This is the left side wall of a drone's body, 200 a year. Measure y aft from mid-body and z up from the ground.

End walls are tapped M3 at y = ±101, z = 271, 297 and 323. The deck lies on top at z = 340; the floor plate fits inside, its underside at z = 252. An equipment tray reaches in with two tabs, 14 x 2 mm, at y = -70 and 62, z = 285.

A leg bolts on outside with four M3 screws at y = -23 and 3, z = 263 and 277, into ribs behind. A landing puts 60 N on it, 139 mm outboard.

The wall also holds a 12 mm push button at y = -16, z = 305; a USB socket, body 12.6 x 6.6 mm, at y = -62, z = 291.5, with M2.5 screws 22 mm apart; and M2.5 cable clips at y = 8 and 44, z = 321. Let air in at the front, but no rain onto the boards above the tray. Cost matters, and antennas work nearby.

All the interfaces lie in one plane, so a flat routed plate does the job without a mould. Phenolic laminate, 2 mm thick, is cheap and does not screen the antennas. It is less stiff than carbon plate, but the leg's moment does not rest on it alone: 60 x 139 = 8.3 N m over screw rows 14 mm apart is about 300 N a screw, and the screws carry that through to the ribs.

The plate is 208 x 90 mm. Its lower edge is at z = 250, so it covers the floor plate's edge. The tab slots are 16.4 x 2.2 mm with round ends, which a router can cut and a square 14 mm tab can enter.

Five slanted gills, 20 x 3 mm, let air in. They end below z = 278, under the tray, so rain that runs in there lands below the boards. The button gets a 12.2 mm hole and the USB socket a 13 x 7 mm slot.

The part in FreeCAD (millimetres):

```python
"""Port frame, the left side wall. Lies flat, its outer face up: x here is the brief's y (aft from mid-body), y here is its z (up from the ground)."""

import FreeCAD as App
import Part
from FreeCAD import Vector

CLEAR = {2: 2.4, 2.5: 2.9, 3: 3.4}
MID_Z = 297
FRAME_Y = 104
FRAME_H = 86
PLATE = 2
FLOOR_Z, DECK_Z = MID_Z - FRAME_H / 2, MID_Z + FRAME_H / 2
BODY_LOW = 250
BULK_T = 6
BULK_Y = FRAME_Y - BULK_T / 2
BULK_SIDE = (-26, 0, 26)
RIB_H = 30
TRAY_Z = FLOOR_Z + RIB_H
TABS, TAB_W = (-70, 62), 14  # tray tabs in the side frames
LEAD_CLIPS = [(8, 321), (44, 321)]
LEG_Y = -10
LEG_HOLES_Y, LEG_HOLES_Z = (LEG_Y - 13, LEG_Y + 13), (263, 277)
USB_Y, USB_Z, USB_HOLES = -62, 291.5, 22
SWITCH = (-16, 305)
SWITCH_HOLE = 12.2
AERIAL_Y = -40
AERIAL_Z = 308
AERIAL_HOLES = 16
Z = Vector(0, 0, 1)


def holes(points, d):
    return [Part.makeCylinder(d / 2, PLATE, Vector(x, y, 0)) for x, y in points]


def slots(points, length, width, rotation=0):
    r = width / 2
    h = length / 2 - r
    outline = Part.Wire([
        Part.LineSegment(Vector(-h, -r, 0), Vector(h, -r, 0)).toShape(),
        Part.Arc(Vector(h, -r, 0), Vector(h + r, 0, 0), Vector(h, r, 0)).toShape(),
        Part.LineSegment(Vector(h, r, 0), Vector(-h, r, 0)).toShape(),
        Part.Arc(Vector(-h, r, 0), Vector(-h - r, 0, 0), Vector(-h, -r, 0)).toShape(),
    ])
    slot = Part.Face(outline).extrude(Z * PLATE)
    turn = App.Rotation(Z, rotation)
    return [slot.transformed(App.Placement(Vector(x, y, 0), turn).toMatrix()) for x, y in points]


def pair(x, y, pitch):
    return [(x - pitch / 2, y), (x + pitch / 2, y)]


SIDE_HOLES = [(s * BULK_Y, MID_Z + z) for s in (1, -1) for z in BULK_SIDE]
LEG_HOLES = [(y, z) for y in LEG_HOLES_Y for z in LEG_HOLES_Z]
TAB_SLOTS = [(y, TRAY_Z + PLATE / 2) for y in TABS]
GILLS = [(-56 - 7 * k, FLOOR_Z + RIB_H / 2 - 1) for k in range(5)]  # under the tray, so that rain passes no board
port = True

frame = Part.makeBox(2 * FRAME_Y, DECK_Z - BODY_LOW, PLATE, Vector(-FRAME_Y, BODY_LOW, 0))
cuts = slots(TAB_SLOTS, TAB_W + PLATE + 0.4, PLATE + 0.2)
cuts += slots(GILLS, 20, 3, rotation=65)
if port:
    cuts += slots([(USB_Y, USB_Z)], 13, 7)
    cuts += holes([SWITCH], SWITCH_HOLE)
cuts += holes(SIDE_HOLES + LEG_HOLES, CLEAR[3])
cuts += holes(LEAD_CLIPS + (pair(USB_Y, USB_Z, USB_HOLES) if port else pair(AERIAL_Y, AERIAL_Z, AERIAL_HOLES)), CLEAR[2.5])

result = frame.cut(cuts)
Part.show(result)
```
